A 19 kg chamber lid hangs from a lift bracket behind it. It must be free to tilt by 4°, front upward, so that it settles flat on its seal. The yoke links the two.

Datum: the lid's mounting pad, a vertical face; heights are from the lid's seal face.
- Pad: four M8 bolts at x = ±26 mm, heights 18 and 44 mm. A lip of the lid juts out below, up to 4.5 mm high.
- Bracket: 120 mm wide, its front 20.5 mm behind the pad. Four 20 mm holes through it, in line with the lid's bolts, make room for their heads and 18 mm washers.
- Pivots: a shoulder screw into each side of the bracket, 10 mm thick and 16 mm long, 30.5 mm behind the pad at height 45 mm. They run in bushes of 12 mm outside.
- Two jack screws in the bracket push on the yoke at x = ±49 mm, height 12 mm, and carry the raised lid level.

With someone leaning on the lid, each pivot pulls with 1.5 kN. The lid is at 120 °C. Quantity 20 yearly.

Two ears reach back around the bracket, 121 mm apart, so each has 0.5 mm of play beside it. They are 15 mm thick, which leaves 1 mm of play along the 16 mm shoulder, so that they can turn.

The plate between them is 19 mm thick and stops 1.5 mm short of the bracket. At 4° of tilt its top edge, 14 mm above the pivots, moves back by 1.0 mm, so it stays clear. The same flat back is what the jack screws push on.

A pivot's pull acts 42 mm outside the bolts. At their holes, 36 mm of the 54 mm height is left: 1,500 N x 42 mm / (36 x 19² / 6 mm³) = 29 MPa, about a tenth of yield for 6061-T6. The underside is at 5 mm, just over the lid's lip.

The yoke is milled from bar in one piece, since bolted ears could shift. Both bores are reamed in line in a jig; out of line, the lid would bind instead of settling. Anodising protects the surface.

CAD program (build123d, mm):

```python
"""Lid yoke."""

from build123d import *

ZERO = Vector(0, 0, 0)
RIGHT, BACK, UP = Vector(1, 0, 0), Vector(0, 1, 0), Vector(0, 0, 1)
LEFT = -RIGHT
FRONT = -BACK


def both(size, middle=0):
    return middle - size, middle + size


def several(value):
    return list(value) if isinstance(value, (list, tuple, range)) else [value]


def grid(xs, ys, zs=0):
    return [Vector(x, y, z) for x in several(xs) for y in several(ys) for z in several(zs)]


def at(point, way=UP, x=None):
    """The place of a piece whose z axis points that way."""
    x = x or (BACK if abs(way.X) > 0.999 else RIGHT - way * way.X)
    return Plane(point, x, way).location


def on(points, way=UP, x=None):
    return [at(point, way, x) for point in several(points)]


CLEAR = {3: 3.4, 4: 4.5, 5: 5.5, 6: 6.6, 8: 9, 10: 11, 12: 13.5}
WASHER = {4: (4.3, 9, 0.8), 5: (5.3, 10, 1), 6: (6.4, 12, 1.6), 8: (8.4, 16, 1.6), 12: (13, 24, 2.5)}
FRAME_TOP = 1330
PLATE_T = 6
SKIN_T = 1
DECK_Z = FRAME_TOP + PLATE_T + SKIN_T
AXIS = Vector(0, -60)
CHAMBER_H = 170
INSULATOR_H = 3
CHAMBER = AXIS + UP * (DECK_Z + INSULATOR_H)
RIM = CHAMBER + UP * CHAMBER_H
LID_RISE = 100
LID_FLAT = 173.5
LID = RIM + UP * LID_RISE
BRACKET_W, BRACKET_T = 120, 20
LIFT = Vector(0, 186)
LIFT_LOW = 975
CARRIAGE_T = 52
ROD_OUT = 155
CARRIAGE = LIFT + UP * (LIFT_LOW + ROD_OUT + WASHER[12][2])
BRACKET = CARRIAGE + FRONT * (CARRIAGE_T / 2 + BRACKET_T)
LID_BOLTS = grid(both(26), 0, (18, 44))
LID_PAD_T = 6
YOKE_T = 19
YOKE_ZS = (5, 59)
YOKE_GAP = 0.5
YOKE_EAR = 15
YOKE_PIVOT = Vector(0, BRACKET.Y + BRACKET_T / 2, LID.Z + 45)
YOKE_BORE = 12
YOKE = LID + BACK * (LID_FLAT + LID_PAD_T)


def block(xs, ys, zs, r=0, along=Axis.Z, mode=Mode.ADD):
    """A box between limits; r rounds its edges along one axis."""
    low, high = (Vector(*[pick(limits) for limits in (xs, ys, zs)]) for pick in (min, max))
    box = Solid.make_box(*(high - low), Plane(low))
    add(box.fillet(r, box.edges().filter_by(along)) if r else box, mode=mode)


def pocket(xs, ys, zs, r=0, along=Axis.Z):
    block(xs, ys, zs, r, along, Mode.SUBTRACT)


def boss(d, length, points=ZERO, way=UP, mode=Mode.ADD):
    with Locations(*on(points, way)):
        Cylinder(d / 2, length, align=(Align.CENTER, Align.CENTER, Align.MIN), mode=mode)


def bore(d, depth, points=ZERO, way=UP):
    boss(d, depth, points, way, Mode.SUBTRACT)


inside, pivot = BRACKET_W / 2 + YOKE_GAP, YOKE_PIVOT - YOKE
with BuildPart() as yoke:
    block(both(inside + YOKE_EAR), (0, pivot.Y + 12), YOKE_ZS)
    pocket(both(inside), (YOKE_T, 3 * YOKE_T), YOKE_ZS)
    bore(CLEAR[8], YOKE_T, LID_BOLTS, BACK)
    bore(YOKE_BORE, 2 * BRACKET_W, pivot + LEFT * BRACKET_W, RIGHT)

result = yoke.part
```
